This piece covers the front of an open gearbox and fixes how far the motor stands out of its mount. There are two per robot, twenty a year.

Measure outward along the axle from the mount's flat outer face, which has a 13 mm radius. The gearbox is 14 mm in diameter with flats 12 mm apart, above and below, and its front must stand at 10.65 mm. Behind it the 15.5 mm can, with the same flats, ends at 1.55 mm. A 4 mm boss stands 1 mm out of the gearbox front, round a 3 mm turning shaft. The wheel's hub starts at 12.35 mm.

The robot's leg, a 2.7 mm upright sheet, comes down to 7.5 mm above the axle and reaches out to 4.15 mm. Pushing the wheel on loads the motor inward with 50 N, and pulling it off loads the motor outward with as much. The motor must come out again undamaged.

The shape is a cup with a stepped, flat-sided pocket and a notch. Nylon powder printing makes it without supports or a tool, flat base down.

The base stops on the mount, and a 0.85 mm floor lies against the gearbox front, so the cup's depth sets the motor's place. The floor is bonded with hot-melt, which hot air releases. The inward 50 N pulls the gearbox away from the floor, so the glue carries it over about 125 mm², at 0.4 MPa. The outward 50 N presses the gearbox on the floor and pulls the cup off the mount, so the base is bonded to the mount too: about 230 mm², at 0.2 MPa. The pocket has 0.2 mm a side for the glue, which has to stay out of the gears.

The outside narrows from 11.5 mm radius at the base to 7 mm at the tip. The cup is 11.5 mm long, which leaves 0.85 mm to the turning hub. A 4.6 mm hole clears the boss. The leg enters a notch 3.1 mm wide, so glue there ties the motor to the frame as well.

CAD program (CadQuery, mm):

```python
"""Nose packing. Its floor is bonded to the gearbox's face, and its base is the shoulder that stops the motor on the outer ring."""

import cadquery as cq

PLY = 2.7  # bamboo plywood
WHEEL_D = 70
AXLE_Z = WHEEL_D / 2
BOND = 0.2  # the prints are bedded in hot-melt, which hot air lets go again
FRAME_W = 120
LEG_Z = 42.5
RING_X = (47.5, 54.5)
PACK_R = 11.5
NOSE_L, NOSE_R, NOSE_TIP_R = 11.5, 8.8, 7
MOTOR_X = 66.5
CAN_D = 15.5
MOTOR_FLATS = 12
GEARBOX_D = 14
GEARBOX_L = 9.1
NECK_D = 4


def motor_outline(d, flats, play=0):
    """A circle with a flat above and below."""
    return cq.Sketch().circle(d / 2 + play).rect(2 * d, flats + 2 * play, mode="i")


def leg_notch():
    """Where the frame's leg passes through the packing."""
    return (
        cq.Sketch()
        .push([(0, LEG_Z - AXLE_Z - BOND + PACK_R / 2)])
        .rect(PLY + 2 * BOND, PACK_R)
        .reset()
    )


ring_face = RING_X[1] + PLY / 2
deep = MOTOR_X - ring_face

nose = (
    cq.Workplane("XZ")
    .moveTo(PACK_R, 0)
    .radiusArc((NOSE_R, NOSE_L - 1.6), -40)
    .tangentArcPoint((NOSE_TIP_R, NOSE_L), relative=False)
    .lineTo(NECK_D / 2 + 0.3, NOSE_L)
    .lineTo(NECK_D / 2 + 0.3, 0)
    .close()
    .revolve(360, (0, 0), (0, 1))
)
gearbox = cq.Workplane("XY").placeSketch(motor_outline(GEARBOX_D, MOTOR_FLATS, BOND)).extrude(deep)
can = cq.Workplane("XY").placeSketch(motor_outline(CAN_D, MOTOR_FLATS, BOND)).extrude(deep - GEARBOX_L + 0.4)
leg = cq.Workplane("XY").placeSketch(leg_notch()).extrude(FRAME_W / 2 - ring_face + 0.3)

result = nose.cut(gearbox).cut(can).cut(leg)
```
